The mattress of a storage bed lies on a deck of four panels over a steel frame. This one covers a corner of the lid: the head end on the right and, turned half round, the foot end on the left. That makes 800 a year.

The datum is where the frame's lengthwise spine crosses a bar, on both centre lines; the neighbouring panels meet this one along them. Further bars cross at 265.4 and 530.9 mm, and the end rail at 796.3. All tubes are 30 mm wide. The frame's outside is 694 mm across and 811.3 mm along from the datum, with a corner of 122 mm radius.

Keep clear of weld beads round 12 mm bushes at 627 across, on both further bars, and of a 12 mm spacer at 250 across, 530.9 along. The tubes have 2.7 mm pilot holes for ST3.5 screws at 100 and 500 across: 8 mm along, and on the centre lines of both further bars and the end rail.

A knee puts 1400 N on a 200 mm patch. The mattress needs air from below. Keep it thin and light.

Between bars the panel spans 235 mm clear. In 6 mm plywood I estimate 28 MPa under the knee, against 40 to 60 at which plywood breaks; a test should confirm it. The face grain must run lengthwise, from bar to bar: across the grain such a panel breaks at roughly 25 to 35, which leaves next to nothing in hand.

The panel follows the frame, 694 x 811 mm with the 122 mm corner. At both seams it ends on a tube's centre line, so it has 15 mm to lie on and leaves 15 for its neighbour.

For air there are twelve vents of 24 mm, in three rows. Each row is 45 mm from a bar's centre line: near a support, where the panel bends least, yet 18 mm clear of the tube. The same 24 mm cutter makes the three openings round bushes and spacer.

Eight countersunk holes take ST3.5 screws into the tubes, 8 mm from the seam and on the centre lines elsewhere. A bead of elastic glue holds the panel along the tubes too. Outline and holes are routed and drilled in one set-up.

The part in OpenSCAD (millimetres):

```openscad
/*
Short deck. The origin is the middle of the bed, at the panel's underside; the brief's datum lies at x = 0, y = MIDDLE_Y (132.7).
*/

$fn = 96;

WIDTH = 1400;
LENGTH = 1900;
CORNER_R = 128;
CLOTH = 1;
FOAM = 5;
WALL = 22;
CORE = CLOTH + FOAM;  // inset of the walls and of the lid frame
INSIDE = CORE + WALL + CLOTH;
INNER_X = WIDTH / 2 - INSIDE;
TUBE_W = 30;
BAYS = 7;
RAIL = CORE + TUBE_W / 2;
BAR_PITCH = (LENGTH - 2 * RAIL) / BAYS;
MIDDLE_Y = 0.5 * BAR_PITCH;
BAR_Y = [1.5 * BAR_PITCH, 2.5 * BAR_PITCH];  // the two further bars
RAIL_Y = 3.5 * BAR_PITCH;
DECK_T = 6;
DECK_SCREW_X = [100, 500];
SEAM_Y = 8;  // the panels meet on the spine and on the middle bars
DECK_CLEAR = 4;
DECK_HEAD = 7;
DECK_SCREWS = [
    for (x = DECK_SCREW_X, s = [-1, 1], y = concat([MIDDLE_Y - SEAM_Y, MIDDLE_Y + SEAM_Y], BAR_Y, [RAIL_Y]))
        [x, s * y]
];
VENT_D = 24;
VENT_X = [150, 300, 450, 600];
VENT_OFF = 45;  // beside the bars, where the deck bends least
VENTS = [for (x = VENT_X, s = [-1, 1], y = concat([MIDDLE_Y], BAR_Y)) [x, s * (y + VENT_OFF)]];
HOOP_X = 250;
HOOP_AT = [HOOP_X, BAR_Y[1]];
STEP = 18;
ARM_BOLT_IN = 26;
PLATE_X = INNER_X - STEP;  // side face of the lid's lift fittings, whose bolts go into the bushes
ARM_BOLT_X = PLATE_X - ARM_BOLT_IN;
DECK_HOLES = concat(
    VENTS,
    [for (p = concat([HOOP_AT], [for (y = BAR_Y) [ARM_BOLT_X, y]]), s = [-1, 1]) [p[0], s * p[1]]]
);  // room for spacers and the bushes' welds

side = 1;
eps = 0.01;

// The bed's plan.
module outline(inset) {
    offset(r = CORNER_R - inset, $fn = 360)
        square([WIDTH - 2 * CORNER_R, LENGTH - 2 * CORNER_R], center = true);
}

// The right half of the deck, on the foot side (-1) or the head side (1) of its seam.
module deck_face(side) {
    difference() {
        intersection() {
            outline(CORE);
            translate([WIDTH / 2, MIDDLE_Y + side * LENGTH / 2])
                square([WIDTH, LENGTH], center = true);
        }
        for (p = DECK_HOLES)
            translate(p)
                circle(d = VENT_D);
    }
}

// Through hole with a 90 degree countersink in the top face.
module deck_screw_hole() {
    translate([0, 0, -eps])
        cylinder(h = DECK_T + 2 * eps, d = DECK_CLEAR);
    translate([0, 0, DECK_T - DECK_HEAD / 2])
        cylinder(h = DECK_HEAD / 2 + eps, r1 = 0, r2 = DECK_HEAD / 2 + eps);
}

module panel() {
    difference() {
        linear_extrude(height = DECK_T)
            deck_face(side);
        for (p = DECK_SCREWS)
            translate([p[0], p[1], 0])
                deck_screw_hole();
    }
}

panel();
```
